- Shuts a belt drive on the side of a welding robot's forearm. Datum: forearm axis; x forward from the elbow pivot, z up, depth outward from the beam's machined face.
- Under it: a pulley 64 mm across at (640, 0), one of 18 mm at (336, 42), and their belt. Screw heads reach 13.5 mm of depth.
- Joint: a flat gasket, 1.2 mm thick when squeezed, and thirteen M4 threads at (691, ±15), (650, 47), (565, 58.5), (480, 68.5), (425, 69.5), (345, 69.5), (291, 4), (345, −43.5), (425, −38), (500, −36.5), (575, −42.5), (650, −48).
- Stay within the beam's face: x 267 to 699, z about −55 to 76.
- Weld spatter, and knocks against fixtures.
- The belt is checked in service.
- 400 a year.

It must survive knocks and hot spatter, and seal along more than 400 mm. That rules out thin plastic. I cast it in A356: sand patterns are cheap at this volume, and the shape draws straight out with its open side down.

The cover is 18 mm high with a 4 mm roof, so the inside is 14 mm deep. With the gasket, the roof's underside lies 15.2 mm from the beam and clears the screw heads by 1.7 mm. The sides slope 14°.

The outline follows the beam's top, nose and underside about 1 mm inside the edge of its face. A rim about 13 mm wide gives the gasket a flat face, milled after casting. Each M4 screw sits on a 5 mm lug in a 9 mm notch that runs out through the sloping side, so the heads lie below the roof and a key reaches them straight on.

CAD program (build123d, mm):

```python
"""Right cover. x runs forward and y up from the forearm's datum; z runs outward from the joint face, which lies 1.2 mm off the beam's face."""

import math
from typing import NamedTuple
from build123d import *

STOCK = 3  # the joint face's cut reaches 1 mm further than this; the casting has 2 mm there to mill off
PITCH = {3: 0.5, 4: 0.7, 5: 0.8, 6: 1, 8: 1.25, 10: 1.5, 12: 1.75, 16: 2}
TAP_DRILL = {3: 2.5, 4: 3.3, 5: 4.2, 6: 5, 8: 6.8, 10: 8.5, 12: 10.2, 16: 14}
CLEAR = {3: 3.4, 4: 4.5, 5: 5.5, 6: 6.6, 8: 9, 10: 11, 12: 13.5, 16: 18}
X, Y, Z = Vector(1, 0, 0), Vector(0, 1, 0), Vector(0, 0, 1)


def face(out, x=0, y=0, z=0):
    """The plane through (x, y, z) that looks along out."""
    return Plane((x, y, z), Y if out.X else X, out)


def profile(*points):
    """Half a section in (r, z), to be revolved about z; a third number rounds that corner."""
    with BuildSketch() as sketch:
        Polygon(*[p[:2] for p in points], align=None)
        for r, z, radius in (p for p in points if len(p) > 2):
            fillet(sketch.vertices().sort_by_distance((r, z, 0))[0], radius)
    return Plane.XZ * sketch.sketch.face()


def turned(*points, on=Plane.XY):
    return on * Solid.revolve(profile(*points), 360, Axis.Z)


def wrap(circles, inset=0):
    """A closed line wound counter-clockwise round circles (u, v, r), hollow where r < 0: for each its centre, radius, first and last point."""
    circles = [(Vector(u, v), r - inset) for u, v, r in circles]
    normals = []
    for (a, ra), (b, rb) in zip(circles, circles[1:] + circles[:1]):
        turn = math.degrees(math.acos((ra - rb) / (b - a).length))
        normals.append((b - a).normalized().rotate(Axis.Z, -turn))
    return [(c, r, c + normals[k - 1] * r, c + normals[k] * r) for k, (c, r) in enumerate(circles)]


def outline(circles, inset=0):
    if len(circles) == 1:
        return Face(Wire.make_circle(circles[0][2] - inset, Plane((*circles[0][:2], 0))))
    arcs, edges = wrap(circles, inset), []
    for (centre, r, first, last), following in zip(arcs, arcs[1:] + arcs[:1]):
        edges += [Edge.make_tangent_arc(first, Z.cross(first - centre) * r, last), Edge.make_line(last, following[2])]
    return Face(Wire(edges))


def rounded(*corners):
    """The circles that round the corners (u, v, radius) of a counter-clockwise polygon."""
    points, circles = [Vector(u, v) for u, v, _ in corners], []
    for k, (_, _, r) in enumerate(corners):
        back, on = (points[k - 1] - points[k]).normalized(), (points[(k + 1) % len(points)] - points[k]).normalized()
        centre = points[k] + (back + on).normalized() * r / math.sin(math.radians(back.get_angle(on)) / 2)
        circles.append((centre.X, centre.Y, math.copysign(r, on.cross(back).Z)))
    return circles


def box_of(u0, u1, v0, v1, r):
    """The circles of a rectangle with round corners."""
    return [(u1 - r, v1 - r, r), (u0 + r, v1 - r, r), (u0 + r, v0 + r, r), (u1 - r, v0 + r, r)]


def prism(circles, on, height, draft=0, inset=0, edge=0):
    """An outline raised from a plane, with draft and a rounded top edge."""
    with BuildPart() as block:
        extrude(outline(circles, inset), amount=height, dir=Z, taper=draft)
        if edge:
            fillet(block.faces().sort_by(Axis.Z)[-1].edges(), edge)
    return on * block.part.solid()


class Holes(NamedTuple):
    """A pattern of holes in a face. kind: "tap", "tap through", "drill", "point" (it ends in the drill's cone), "ream", "bore"
    or "spot" (a flat seat that opens upward by above)."""
    on: Plane
    at: list
    d: float
    depth: float
    kind: str = "drill"
    above: float = 0
    fine: float = 0  # the pitch of a fine thread

    @property
    def pitch(self):
        return self.fine or PITCH[self.d]

    @property
    def core(self):
        return self.d - self.fine if self.fine else TAP_DRILL[self.d]

    @property
    def drilled(self):
        return self.depth + 3 * self.pitch if self.kind == "tap" else self.depth

    def solids(self):
        r = self.d / 2
        edge = [(r, self.above), (r, -self.depth)]
        if self.kind == "tap":
            edge += [(self.core / 2, -self.depth), (self.core / 2, -self.drilled)]
        tool = turned((0, self.above), *edge, (0, -self.drilled - 0.3 * self.d * (self.kind == "point")))
        return [place * tool for place in self.places()]

    def places(self, lift=0):
        return [self.on.location * Pos(u, v, lift) for u, v in self.at]


class Land(NamedTuple):
    """A milled flat or pocket: all within the outline is taken off down to the plane."""
    on: Plane
    circles: list
    above: float

    def solids(self):
        return [prism(self.circles, self.on, self.above)]


def machine(features):
    """Cuts the features from the part that is being built: flats and seats first, then the holes."""
    for feature in features.values():
        if not isinstance(feature, Holes):
            add(feature.solids(), mode=Mode.SUBTRACT)
    for spot in (True, False):
        holes = [s for f in features.values() if isinstance(f, Holes) and (f.kind == "spot") == spot for s in f.solids()]
        if holes:
            add(holes, mode=Mode.SUBTRACT)


COVER_H = 18
BEAM_NOSE = [(654, -59, 26), (702, -22, 22), (702, 22, 22), (654, 57, 26)]
BEAM_HIGH = 79
BEAM_TOP, BEAM_BOTTOM = [(480, BEAM_HIGH, 400), (306, BEAM_HIGH, 28)], [(322, -55, 30), (480, -44, 400)]
COVER_SIDE = rounded(*BEAM_NOSE, *BEAM_TOP[:1], (308, BEAM_HIGH, 28), (281, 36, 22), (281, -28, 22), (326, -54.7, 30), *BEAM_BOTTOM[1:])
COVER_INSET, COVER_RIM, COVER_WALL, COVER_LUG, NOTCH_W = 4, 17, 4, 5, 9
COVER_BOLTS = [(691, -15), (691, 15), (650, 47), (565, 58.5), (480, 68.5), (425, 69.5), (345, 69.5), (291, 4), (345, -43.5),
               (425, -38), (500, -36.5), (575, -42.5), (650, -48)]


def mirrored(spots):
    """Spots or circles of a side view, as they lie on a face that looks to the left."""
    return [(u, -v, *rest) for u, v, *rest in reversed(spots)]


def cover_cuts(lay):
    """The joint face, and for each screw a notch that runs out through the sloping side."""
    rim, seat = outline(lay(COVER_SIDE)).outer_wire(), face(Z, z=COVER_LUG)
    outside = [(rim.closest_points(Vertex(u, v, 0))[0] - Vector(u, v)).normalized() * 12 + Vector(u, v) for u, v in lay(COVER_BOLTS)]
    return {
        "joint face": Land(face(-Z), mirrored(lay(box_of(270, 712, -66, 90, 11))), STOCK + 1),
        **{f"notch {k + 1}": Land(seat, [(*spot, NOTCH_W / 2), (out.X, out.Y, NOTCH_W / 2)], COVER_H) for k, (spot, out) in enumerate(zip(lay(COVER_BOLTS), outside))},
        "screw holes": Holes(seat, lay(COVER_BOLTS), CLEAR[4], COVER_LUG + 1),
    }


def cover_outer(lay):
    """A side cover with its joint face on z = 0."""
    return prism(lay(COVER_SIDE), Plane.XY.offset(-2), COVER_H + 2, 14, inset=COVER_INSET - 0.5, edge=3)


def cover_core(lay):
    under = Plane.XY.offset(-2)
    return prism(lay(COVER_SIDE), under, COVER_H + 2 - COVER_WALL, 3, inset=COVER_RIM, edge=2.5) + prism(mirrored(lay(COVER_SIDE)), face(-Z, z=-2), 15, 3,
        inset=COVER_RIM)


lay = list

with BuildPart() as cover:
    add(cover_outer(lay))
    add(cover_core(lay), mode=Mode.SUBTRACT)
    machine(cover_cuts(lay))

result = cover.part
```
